The end walls of a cart's cargo tray are 0.6 mm sheet and need a stiff upper edge. This piece runs along that edge between two corner posts, whose facing sides are 548.8 mm apart; the wall is folded inward over it. Cargo of 25 kg leans on the wall in an emergency stop, which puts up to 80 N along the edge. Floor sheets are lowered past it later, so it may reach no more than 12 mm in from the wall. Expect rain, and 300 pieces a year.

A fold alone would leave the edge of 0.6 mm sheet easy to buckle, so I put a closed section under it: 10 × 10 × 0.8 mm tube in S235, sawn square to 548.8 mm to butt between the posts and be welded there.

Eighty newtons spread along it make 80 × 549 / 8 = 5.5 N m. With a section modulus of about 76 mm³ that is 72 MPa, before the sheet helps.

At 10 mm it keeps within the 12 mm left for the floor sheets. The ends are closed by welding, so a 4 mm hole in the lower wall at mid-length lets out hot air and, later, water.

CAD program (OpenSCAD, mm):

```openscad
// End top rail.

$fn = 96;

TRAY_W = 600;
VENT_D = 4;  // vents and drains of the closed tubes
POST = 25;
WALL_T = 0.6;
// the tube over which each wall is folded
TOP_RAIL = 10;
TOP_RAIL_WALL = 0.8;
TOP_RAIL_R = 1.6;
POST_Y = TRAY_W / 2 - WALL_T - POST / 2;
END_TOP_L = 2 * POST_Y - POST;

module rounded_rect(w, h, r) {
    offset(r = r)
        square([w - 2 * r, h - 2 * r], center = true);
}

module tube_section(w, h, wall, r) {
    difference() {
        rounded_rect(w, h, r);
        rounded_rect(w - 2 * wall, h - 2 * wall, r - wall);
    }
}

length = END_TOP_L;

difference() {
    rotate([90, 0, 90])
        linear_extrude(height = length, center = true)
            tube_section(TOP_RAIL, TOP_RAIL, TOP_RAIL_WALL, TOP_RAIL_R);
    translate([0, 0, -TOP_RAIL])
        cylinder(h = TOP_RAIL, d = VENT_D);
}
```
